In a stainer, this wall parts the pumps from the reagent carton's well and carries the pump deck's rear edge. x is from the body's middle, y from its rear edge, z from the bench, in mm.

- It spans 434 between PVC side walls. Each has a groove 5 deep at y = 92.9 to 103.1, usable below z = 134.
- It stands on the floor, z = 16. The deck's underside is at z = 156, with 4.2 screws at x = -189, -49, 25 and 203, y = 98.
- The carton's tray ends at y = 92. A sliding bar under the deck starts at y = 104.
- A lever guide's 3.5 screws enter the front face at x = 160 and 180, z = 131; it pushes along x with 43 N.
- Low-voltage leads pass at x = -190, z = 28. An M4 cable clip sits at x = 8, z = 149.
- Spilt stain may reach it. We build 400 a year.

There are 12 mm between the carton's tray and the sliding bar. A 10 mm plate leaves 1 mm to each, and still has 3.35 mm of material on both sides of the 3.3 mm pilots for the deck screws in its top edge.

I mill it from PVC, which solvent cement bonds into the grooves of the PVC sides. The tongues are the plate's full thickness and 4.9 mm long. They stop at 128 mm, and the 4.2 mm radius above them ends at 132.2 mm, inside the usable groove.

The lever guide's 43 N acts along the wall, in its stiff direction, so the two screws need no rib or backing. Their 2.8 mm pilots go right through.

The hole for the leads is 12 mm across. Its lower edge is 6 mm above the floor, so a shallow spill in the well does not run through it. The cable clip has a 4.5 mm clearance hole.

The part in CadQuery (millimetres):

```python
"""Well wall. y = 0 is its rear face, 93 mm from the body's rear edge; x and z are the body's."""

import cadquery as cq

INNER = 217
FLOOR_Z = 16
CHEEK_T = 5
TONGUE_Z, CEMENT = 128, 0.1
WELL_T = 10
PILOT = {2.9: 2.3, 3.5: 2.8, 4.2: 3.3}  # for tapping screws
CLEAR = {2.9: 3.4, 3: 3.4, 3.5: 4, 4: 4.5, 4.2: 4.8}
WIRE_HOLE = (-190, 28)
DECK_Z, DECK_T = 159, 3
DECK_UNDER = DECK_Z - DECK_T
DECK_SCREWS = (-189, -49, 25, 203)
LEVER_X = 170
LEVER_SCREWS = 10
GUIDE_SCREW_Z = 131
CLIP_AT = (8, 149)


def wall(y0, y1, top):
    """A cross wall with a tongue at each end."""
    base = cq.Workplane("XY", origin=(0, y0, FLOOR_Z))
    centered = (True, False, False)
    tongues = base.box(2 * (INNER + CHEEK_T - CEMENT), y1 - y0, TONGUE_Z - FLOOR_Z, centered=centered)
    return (
        base.box(2 * INNER, y1 - y0, top - FLOOR_Z, centered=centered)
        .union(tongues)
        .edges("|Y")
        .edges(cq.selectors.BoxSelector((-INNER - 1, y0, TONGUE_Z - 1), (INNER + 1, y1, TONGUE_Z + 1)))
        .fillet(4.2)
    )


well = (
    wall(0, WELL_T, DECK_UNDER)
    .copyWorkplane(cq.Workplane("XZ"))
    .pushPoints([WIRE_HOLE])
    .hole(12)
    .pushPoints([CLIP_AT])
    .hole(CLEAR[4])
    .pushPoints([(LEVER_X + u, GUIDE_SCREW_Z) for u in (-LEVER_SCREWS, LEVER_SCREWS)])
    .hole(PILOT[3.5])
    .copyWorkplane(cq.Workplane("XY", origin=(0, 0, DECK_UNDER)))
    .pushPoints([(x, WELL_T / 2) for x in DECK_SCREWS])
    .hole(PILOT[4.2], 12)
)

result = well
```
